Along each long side of a measuring machine's bed, a 3 mm sheet deck needs a ledge that carries its edge and takes its M4 screws, and someone may step on that edge with 800 N. The ledge stands against the upright inner face of a side member, which has a slot for M6 nuts 16 mm below the deck's underside; the deck's screws come down 20 mm from that face, at 247 and 740 mm to either side of the bed's middle. Cross members leave 1,520 mm of length and 36 mm of height under the deck, and 60 ledges are needed a year.

An extruded angle already has the two faces this job needs: one under the deck, one against the side member. I use 30 x 30 x 4 mm in 6063-T6, sawn to 1,510 mm, which leaves 5 mm at each end and 6 mm over the cross members.

The worst step bears on the leg's free edge, 26 mm from its root. Spread over about 150 mm of length, that gives 800 x 26 / (150 x 4² / 6) = 52 MPa in the leg. Midway between two of the M6 screws, 494 mm apart, the same step also bends the whole angle, whose section modulus is 880 mm³: 800 x 494 / 4 / 880 = 112 MPa. The twist adds 37 MPa of shear, which makes about 130 MPa together, still inside the 170 MPa at which the alloy yields.

Four millimetres also holds nearly six turns of M4, so the deck's screws need no nuts. Four 6.6 mm holes in the upright leg, 16 mm down, meet the slot at the same four stations as the deck's screws.

CAD program (CadQuery, mm):

```python
"""Deck bracket: x runs from the side member's face, y down from the deck's underside, z along the bed from its middle."""

import cadquery as cq

CLEARANCE = {3: 3.4, 4: 4.5, 5: 5.5, 6: 6.6, 8: 9}
CELL = 40
BED_L = 1600
BED_H = 80
FOOT_H = 50
BED_TOP = FOOT_H + BED_H
HIGH_SLOT = BED_TOP - CELL / 2
DECK_T = 3
DECK_TOP = BED_TOP - 1
DECK_YS, DECK_SCREW_IN = (60, 553, BED_L - 553, BED_L - 60), 20
ANGLE = 30
ANGLE_T = 4
SIDE_LEDGE_L = 1510

deck_screws = [(DECK_SCREW_IN, y - BED_L / 2) for y in DECK_YS]
ledge_screws = [(DECK_TOP - DECK_T - HIGH_SLOT, y - BED_L / 2) for y in DECK_YS]

result = (
    cq.Workplane("XY")
    .polyline([(0, 0), (ANGLE, 0), (ANGLE, ANGLE_T), (ANGLE_T, ANGLE_T), (ANGLE_T, ANGLE), (0, ANGLE)])
    .close()
    .extrude(SIDE_LEDGE_L / 2, both=True)
    # M4 threads for the deck's screws
    .copyWorkplane(cq.Workplane("XZ"))
    .pushPoints(deck_screws)
    .hole(4)
    # M6 clearance holes to the side member
    .copyWorkplane(cq.Workplane("YZ", origin=(ANGLE_T, 0, 0)))
    .pushPoints(ledge_screws)
    .hole(CLEARANCE[6])
)
```
